- This part carries the suspension on one side of a tracked robot's explosion-proof hull, whose wall is 6 mm steel. No screw may enter that wall.
- Datum: the front pivot; back and up are positive.
- Pivot pins at (0, 0), (75, 31), (251, 31) and (427, 31). Each has a 76 mm flange, a 24 mm pilot 6 long, and four M8 screws on a 59 mm circle.
- Stop pegs, with 22 mm pilots and 36 mm roots, at (−22, 93) and (55, −31).
- Damper brackets at 109, 187, 363 and 539 back, screws 88 up; roller brackets at 259 and 462, screws 96 up. Each has two M8, 44 apart, and a foot 60 wide that starts 78 up: 42 high on the damper brackets, 36 on the roller brackets.
- A peg takes 15 kN and a damper bracket 3.7 kN, both 95 mm out from the face.
- Mud and water; 80 a year.

All the threads need a home that isn't the flameproof wall, so this is a doubler: 10 mm S355 plate, welded to the wall all round. Its 28 M8 holes go through the plate and end at the wall. Ten millimetres gives an M8 screw eight pitches of thread.

The hardest load is a peg's 15,000 × 95 mm = 1,425 N m. Each peg's pilot sits in a 22.4 mm hole, and its root can be welded to the plate. A small fillet won't hold it, though. A 3 mm fillet has a throat of 2.1 mm and a section of π × 36² × 2.1 / 4 = 2,140 mm³, which puts it at about 670 MPa; S355 yields at 355. So each root, which is 8 mm long, gets an 8 mm fillet, and the plate runs on 10 mm ahead of the front root to carry it. That leaves 12 mm to the hull's lifting lug, which is welded on afterwards. The fillet's throat of 5.7 mm gives a section of π × 36² × 5.7 / 4 = 5,800 mm³, which works at about 250 MPa.

The fillet can't be full all round. It thins to 3 mm above the front peg and to 4 mm below the lower one, where the plate ends. Beside the front pivot it is held to 6 mm, since the pin's flange is only 7 mm from the lower peg's root. The pegs are pushed mainly back, which spares the thin parts above and below. Even a push straight up would find three quarters of the section at the front peg, 4,350 mm³, and load it to about 330 MPa.

The outline follows the load. A strip 40 mm high runs along the top under all six brackets, and tabs 80 mm wide hang from it round the rear two pivots. The damper brackets' feet stand 6 mm above the strip. Their screws are 26 mm below its top edge and pull 3,700 × 95 / 26 / 2 = 6,800 N each, which an M8 takes easily. At the front the plate widens to take in the first two pivots and both pegs. Corners are rounded to 10 mm, which suits an unbroken weld.

It is laser-cut and tapped flat. The 24 mm pilot seats are bored after welding, since welding would move them. The model shows them at full size right through; cut them at 22 mm first and bore them only 8 mm deep, which takes the 6 mm pilot and keeps the tool off the flameproof wall.

The model, in build123d:

```python
"""Side carrier. A doubler on the wall, so that no screw of the running gear enters the flameproof room. It is welded all round.
It is drawn from the robot's origin, with x back and y up: the front pivot lies at (-254, 159.9)."""

import math
from collections import namedtuple
from build123d import *

CARRIER_T = 10
CARCASS = 16
TREAD = 9
WHEEL_D = 100
WHEEL_Z = CARCASS + TREAD + WHEEL_D / 2
ARM_L = 167
ARM_ANGLE = 44
ARM_PITCH = 176
ARM_FIRST_Y = -179
ARM_LUG = (132, 30)
PIVOT_Z = WHEEL_Z + ARM_L * math.sin(math.radians(ARM_ANGLE))
PIVOTS = [(ARM_FIRST_Y + k * ARM_PITCH, PIVOT_Z) for k in range(3)]
PIN_FLANGE_D = 76
PIN_PCD = 59
PIN_PILOT = 24
ROCKER_Y = -254
ROCKER_ANGLE = 127
ROCKER_WHEEL = (-37, 92)
ROCKER_LUG = (54, -11)
PEGS = [(-276, 253), (-199, 129)]
PEG_ROOT = (36, 8)
PEG_LEDGE = 10  # plate ahead of the front peg's root, which carries its 8 mm fillet
PEG_PILOT = (22, 6)
ROLLERS = [(5, 322), (208, 322)]
BRACKET_Z = 238
BRACKET_H = 36
BRACKET_SCREW = 22
DAMPER_L = 144
DAMPER_LEAN = 1.5
DAMPER_SCREW_Z = 10  # low in the bracket's foot, which the damper prises upward
PITCH = {2.5: 0.45, 3: 0.5, 4: 0.7, 5: 0.8, 6: 1, 8: 1.25, 10: 1.5, 16: 1.5, 20: 1.5, 22: 1.5, 32: 1.5}
Z = Vector(0, 0, 1)
Drilling = namedtuple("Drilling", "at way d depth tap blind sink ream", defaults=(False, False, 0, False))


def tapped(at, way, size, depth, blind=True):
    return Drilling(Vector(at), way, size, depth, True, blind)


def polar(r, degrees):
    return r * math.cos(math.radians(degrees)), r * math.sin(math.radians(degrees))


def circle_of(pcd, count, start=45):
    return [polar(pcd / 2, start + k * 360 / count) for k in range(count)]


def turned_by(point, degrees, about=(0, 0)):
    v = Vector(*point).rotate(Axis.Z, degrees)
    return about[0] + v.X, about[1] + v.Y


def section(*corners):
    """Half the section of a round piece, from corners (diameter, z) or (diameter, z, chamfer)."""
    spots, points = [Vector(c[0] / 2, 0, c[1]) for c in corners], []
    for k, c in enumerate(corners):
        beside = (spots[k - 1], spots[(k + 1) % len(spots)])
        points += [spots[k] + (p - spots[k]).normalized() * c[2] for p in beside] if len(c) > 2 else [spots[k]]
    return Face(Wire.make_polygon(points))


def hole_corners(h):
    """A blind thread has two more pitches of core hole under it, and the drill's point."""
    mouth = [(0, 0), (h.sink, 0), (h.d, (h.sink - h.d) / 2)] if h.sink else [(0, 0), (h.d, 0)]
    if not h.blind:
        return [*mouth, (h.d, h.depth), (0, h.depth)]
    core, end = core_size(h.d), h.depth + 2 * PITCH[h.d]
    return [*mouth, (h.d, h.depth), (core, h.depth), (core, end), (0, end + 0.3 * core)]


def core_size(size):
    return 6.8 if size == 8 else round(size - PITCH[size], 2)


def drill(holes):
    add([Plane(h.at, z_dir=h.way) * Solid.revolve(section(*hole_corners(h)), 360, Axis.Z) for h in holes], mode=Mode.SUBTRACT)


ROCKER_PIVOT = (ROCKER_Y, WHEEL_Z - turned_by(ROCKER_WHEEL, ROCKER_ANGLE)[1])
ARM_EYES = [turned_by(ARM_LUG, -ARM_ANGLE, p) for p in PIVOTS]
ROCKER_EYE = turned_by(ROCKER_LUG, ROCKER_ANGLE, ROCKER_PIVOT)
DAMPER_TOPS = [turned_by((DAMPER_L, 0), 90 + DAMPER_LEAN, eye) for eye in ARM_EYES]
DAMPER_TOP_Z = DAMPER_TOPS[0][1]
ROCKER_DAMPER_TOP = (ROCKER_EYE[0] + math.sqrt(DAMPER_L ** 2 - (DAMPER_TOP_Z - ROCKER_EYE[1]) ** 2), DAMPER_TOP_Z)
BRACKETS_Y = [p[0] for p in (ROCKER_DAMPER_TOP, *DAMPER_TOPS, *ROLLERS)]
BRACKET_SCREWS_Z = [DAMPER_SCREW_Z] * (len(DAMPER_TOPS) + 1) + [BRACKET_H / 2] * len(ROLLERS)
CARRIER_HOLES = [*(tapped((y + u, z + v, CARRIER_T), -Z, 8, CARRIER_T, False) for y, z in (ROCKER_PIVOT, *PIVOTS) for u, v in circle_of(PIN_PCD, 4)),
                 *(tapped((y + u, BRACKET_Z + z, CARRIER_T), -Z, 8, CARRIER_T, False) for y, z in zip(BRACKETS_Y, BRACKET_SCREWS_Z) for u in (-BRACKET_SCREW, BRACKET_SCREW))]

pad, top, waist = PIN_FLANGE_D / 2 + 2, BRACKET_Z + BRACKET_H, BRACKET_Z - 4
(ry, rz), end, rim = ROCKER_PIVOT, max(BRACKETS_Y) + pad, PEG_ROOT[0] / 2 + 4
front, (py, pz) = PEGS[0][0] - PEG_ROOT[0] / 2 - PEG_LEDGE, PEGS[1]
tabs = [p for y, z in PIVOTS for p in ((y - pad, waist), (y - pad, z - pad), (y + pad, z - pad), (y + pad, waist))]
with BuildPart() as carrier:
    with BuildSketch() as outline:
        Polygon((front, rz - pad), (ry, rz - pad), (py - rim, pz - rim), (py + rim, pz - rim), *tabs[2:], (end, waist), (end, top), (front, top), align=None)
        fillet(outline.vertices(), 10)
        with Locations(ROCKER_PIVOT, *PIVOTS):
            Circle(PIN_PILOT / 2, mode=Mode.SUBTRACT)
        with Locations(*PEGS):
            Circle(PEG_PILOT[0] / 2 + 0.2, mode=Mode.SUBTRACT)
    extrude(amount=CARRIER_T)
    drill(CARRIER_HOLES)

result = carrier.part
```
